Two of these small hollow towers, 40,000 a year in all, wrap the front corners of a lit model house and should glow through windows of their own. Heights run from the tower's underside: the house corner is a plain right angle, cut back 7.5 mm on each face from 24 to 54.5 mm to let light out, and the roof's rim ends at 58 mm. On top goes a spire with a hexagonal recess, 13.15 mm from centre to corner and 1.5 mm deep, a flat facing outward along the diagonal, its axis 1 mm inside both wall faces and its lower edge at 58.5 mm. The tower is glued on, must hold a 20 N lift, and should look like painted ceramic, though the moulder has no kiln.

The spire's lower edge and recess put the tower's top at 60 mm and make it a hexagon of 13 mm corner radius. Below that, a ledge leads to a round brick shaft of 10 mm radius and a corbel that swells to 12 mm.

It is moulded in melamine with a core from above, so the hollow widens all the way up, from 4 mm radius to 8.8 mm, and the spire closes it. The thinnest walls are about 2.5 mm.

A right-angled notch, drawn by its own slide from behind, lays two flat glue faces on the walls. It also opens the hollow to the light from the cut-back corner.

Three framed windows, about 3 mm wide and 7 mm high, face outward on neighbouring sides of the hexagon. The outer two are slanted 30°, so their slides draw at right angles to the middle one and the four slides don't collide.

The model, in FreeCAD:

```python
"""Turret. +x points away from the corner."""

import math
import FreeCAD as App
import Part
from FreeCAD import Vector

COURSE = 3.4
RELIEF = 0.6
TURRET_IN = 1
CORBEL_R, CORBEL_H, SHAFT_R, SHAFT_TOP = 12, 10, 10, 38
LEDGE_R, LEDGE_H, STAGE_R, TURRET_H = 14.5, 5.5, 13, 60

ORIGIN, UP = Vector(0, 0, 0), Vector(0, 0, 1)


def block(u, width, low, high, proud, draft, place):
    """A block of relief centred on u, from low to high, that stands proud of z = 0 with drafted flanks."""
    x, z = width / 2, (high - low) / 2
    inset = proud * math.tan(math.radians(draft))
    wedge = Part.makeWedge(-x, 0, -z, inset - z, inset - x, x, proud, z, z - inset, x - inset)
    upright = App.Placement(Vector(u, (low + high) / 2, 0), App.Rotation(Vector(1, 0, 0), 90))
    wedge.Placement = place.multiply(upright)
    return wedge


def hexagon(r, z):
    """A hexagon with rounded corners at height z, r from its centre to its sharp corners."""
    reach = r - 1.5 / math.cos(math.radians(30))
    arcs = []
    for turn in range(30, 390, 60):
        a = math.radians(turn)
        centre = Vector(reach * math.cos(a), reach * math.sin(a), z)
        arcs.append(Part.makeCircle(1.5, centre, UP, turn - 30, turn + 30))
    edges = []
    for arc, following in zip(arcs, arcs[1:] + arcs[:1]):
        edges += [arc, Part.makeLine(arc.Vertexes[-1].Point, following.Vertexes[0].Point)]
    return Part.Wire(edges)


def turret_room():
    # The hollow
    points = [
        Vector(0, 0, 5),
        Vector(4, 0, 5),
        Vector(SHAFT_R - 3.8, 0, 8),
        Vector(SHAFT_R - 3.2, 0, SHAFT_TOP + 1),
        Vector(STAGE_R - 4.5, 0, SHAFT_TOP + 4),
        Vector(STAGE_R - 4.2, 0, TURRET_H),
        Vector(0, 0, TURRET_H),
        Vector(0, 0, 5),
    ]
    return Part.Face(Part.makePolygon(points)).revolve(ORIGIN, UP, 360)


def turret_notch():
    # The corner of the building
    corner = Part.makeBox(60, 60, TURRET_H)
    return corner.rotated(ORIGIN, UP, 135).translated(Vector(TURRET_IN * math.sqrt(2), 0, 0))


rows = round((SHAFT_TOP - CORBEL_H) / COURSE)
beds = [CORBEL_H + (SHAFT_TOP - CORBEL_H) * k / rows for k in range(rows + 1)]
courses = list(zip(beds, beds[1:]))
root, flat = SHAFT_R - RELIEF, STAGE_R * math.cos(math.radians(30))

profile = Part.makePolygon([
    Vector(root, 0, SHAFT_TOP),
    Vector(0, 0, SHAFT_TOP),
    Vector(0, 0, 0),
    Vector(5, 0, 0),
    Vector(CORBEL_R - 1.5, 0, 4),
]).Edges
profile.append(Part.Arc(Vector(CORBEL_R - 1.5, 0, 4), Vector(CORBEL_R, 0, 7), Vector(root, 0, CORBEL_H)).toShape())
for low, high in courses:
    profile.append(
        Part.Arc(Vector(root, 0, low), Vector(SHAFT_R, 0, (low + high) / 2), Vector(root, 0, high)).toShape()
    )
turret = Part.Face(Part.Wire(profile)).revolve(ORIGIN, UP, 360)

joint = Part.Face(Part.makePolygon(
    [Vector(-RELIEF, 0, 0), Vector(0, -0.8, 0), Vector(RELIEF, 0, 0), Vector(0, 0.8, 0), Vector(-RELIEF, 0, 0)]
))
for row, (low, high) in enumerate(courses):
    prism = joint.extrude(Vector(0, 0, high - low)).translated(Vector(SHAFT_R + 0.1, 0, low))
    joints = [prism.rotated(ORIGIN, UP, -80 - 20 * (row % 2) + 40 * k) for k in range(5 + row % 2)]
    turret = turret.cut(joints)

sections = [
    hexagon(r, SHAFT_TOP + z)
    for z, r in ((-1, SHAFT_R + 1.8), (1, SHAFT_R + 2.4), (1.4, LEDGE_R - 0.5), (2.4, LEDGE_R), (LEDGE_H - 1.5, LEDGE_R),
                 (LEDGE_H, STAGE_R), (TURRET_H - SHAFT_TOP, STAGE_R))
]
turret = turret.fuse(Part.makeLoft(sections, True, True))

low = SHAFT_TOP + LEDGE_H + 0.5
for turn in (-60, 0, 60):
    # x along the wall, y up, z outwards
    wall = App.Placement(Vector(flat, 0, 0), App.Rotation(Vector(1, 1, 1), 120))
    face = App.Placement(ORIGIN, App.Rotation(UP, turn)).multiply(wall)
    turret = turret.fuse(block(0, 8.6, low + 1, low + 11, 0.8, 32, face))
    for z in (low, low + 8.8):
        turret = turret.fuse(block(0, 10, z, z + 3.2, 1.1, 32, face))
    # slanted the way its slide draws
    slant = App.Placement(Vector(0, 0, 1), App.Rotation(Vector(0, 1, 0), 180 + turn / 2))
    slit = face.multiply(slant).multiply(App.Placement(Vector(0, 0, -1.5), App.Rotation()))
    turret = turret.cut(block(0, 3.3, low + 2.3, low + 9.7, 8, 1.5, slit))

result = turret.cut(turret_room()).cut(turret_notch())
Part.show(result)
```
